A tilting camera head needs a rear cover. With the tilt axis as y through the origin and x forward, the front housing ends in a flat rim at x = -9: 39 mm high, 32.4 mm wide at the top and 24.6 mm at the bottom, with 4.5 mm corners. It has M1.6 threads at y = ±12.2, z = 15.4 and at y = ±10.3, z = -7. Inside, a camera module reaches back to x = -10.4. To balance the head the cover must also hold 10 g of steel, as two plates 14 x 17 mm and 2.66 mm thick each, as far back as the module allows. While it turns, nothing may come further than 26 mm from the axis or 16.5 mm from the middle. The modules give off about 1.4 W. We build 300,000 heads a year.

The cover is a small open tray that should be thin, stiff and able to spread a little heat, so it is die-cast in aluminium A380 with walls of about 1.2 mm.

Its depth comes from the balance plates. Two of them stack to 5.3 mm against the rear wall, whose inside lies at x = -16.8. They end at x = -11.5, about 1 mm behind the camera module, and the outside comes to x = -18.

Top and bottom slope inward toward the rear, so the corners sweep only about 22 mm from the tilt axis. At the joint the cover follows the housing's outline.

Four wells, 3.5 mm wide, take the screw heads down to 1.2 mm floors right at the joint. M1.6 x 4 screws then reach well into the housing, and tightening them does not bend the tray. The 1.9 mm holes are drilled in a jig.

The part in build123d (millimetres):

```python
"""Camera back."""

import math
from functools import cache
from build123d import *

WALL = 1.2
CLEAR = 1.9
HEAD_ROOM = 3.5
CAMERA_FACE, CAMERA_X, CAMERA_R = [(12.3, -19.5), (16.2, 19.5)], (-18, -9, 18), 4.5
CAMERA_SCREWS = [(12.2, 15.4), (10.3, -7)]


def outline(points, r=0):
    """A polygon in XY; a corner takes its own radius (x, y, r) or r."""
    turn = sum(a[0] * b[1] - b[0] * a[1] for a, b in zip(points, [*points[1:], points[0]]))
    face = Face(Wire.make_polygon([p[:2] for p in (points if turn > 0 else points[::-1])]))
    for p in points:
        if radius := p[2] if len(p) > 2 else r:
            face = face.fillet_2d(radius, [face.vertices().sort_by_distance((p[0], p[1], 0))[0]])
    return face


def inset(points, by):
    """The polygon drawn in on all sides."""
    turn = math.copysign(1, sum(a[0] * b[1] - b[0] * a[1] for a, b in zip(points, [*points[1:], points[0]])))
    moved = []
    for a, c, b in zip([points[-1], *points], points, [*points[1:], points[0]]):
        m, n = (Vector(p[1] - q[1], q[0] - p[0]).normalized() * turn for p, q in ((a, c), (c, b)))
        step = (m + n) * (by / (1 + m.dot(n)))
        moved.append((c[0] + step.X, c[1] + step.Y, *(max(r - by, 0.3) for r in c[2:])))
    return moved


def symmetric(half):
    """A polygon from its half on the + side of the first coordinate."""
    return [*half, *((-p[0], *p[1:]) for p in half[::-1])]


def turned(profile, r=0):
    """A half section (radius, z) revolved about Z."""
    return Solid.revolve(Plane.XZ * outline(profile, r), 360, Axis.Z)


def post(x, y, d, z0, z1, draft=0):
    """A round boss or hole of diameter d at z0, narrowing toward z1 by the draft."""
    return Pos(x, y, 0) * turned([(0, z0), (d / 2, z0), (d / 2 - abs(z1 - z0) * math.tan(math.radians(draft)), z1), (0, z1)])


def facing(at, way):
    """A place whose z axis points that way."""
    return Plane(at, z_dir=way).location


def camera_loft(rows):
    """Through sections of the camera: (x, drawn in all round by, and at top and bottom by as much more)."""
    sections = []
    for x, by, squat in rows:
        points = inset(symmetric([(y, z - math.copysign(squat, z)) for y, z in CAMERA_FACE]), by)
        sections.append((Plane.YZ.offset(x) * outline(points, max(CAMERA_R - by / 2, 2))).outer_wire())
    return Solid.make_loft(sections, ruled=True)


def camera_screws():
    return [(side * y, z) for y, z in CAMERA_SCREWS for side in (1, -1)]


@cache
def camera_back_casting():
    back, seam, _ = CAMERA_X
    with BuildPart() as room:
        add(camera_loft([(seam + 0.5, 1.3, 0), (seam - 3.3, 1.9, 1.7), (back + 2.6, 3.2, 4.4), (back + WALL, 4.7, 5.6)]))
        add([Plane.YZ * post(y, z, HEAD_ROOM + 2.2, back - 1, seam + 1, 1) for y, z in camera_screws()], mode=Mode.SUBTRACT)
    with BuildPart() as cover:
        add(camera_loft([(seam, 0.12, 0), (seam - 0.7, 0.15, 0), (seam - 3.8, 0.7, 1.5), (back + 1.8, 2, 4.2), (back, 4, 5.6)]))
        add(room.part, mode=Mode.SUBTRACT)
        add([Plane.YZ * post(y, z, HEAD_ROOM, seam - WALL, back - 1, -1) for y, z in camera_screws()], mode=Mode.SUBTRACT)
    return cover.part


def camera_back_holes():
    return [(facing((CAMERA_X[1], y, z), (-1, 0, 0)), CLEAR, 2 * WALL) for y, z in camera_screws()]


part = camera_back_casting()
holes = camera_back_holes()

with BuildPart() as done:
    add(part)
    add([mouth * turned([(0, -0.3), (d / 2, -0.3), (d / 2, depth - 0.3 * d), (0, depth)]) for mouth, d, depth in holes], mode=Mode.SUBTRACT)

result = done.part
```
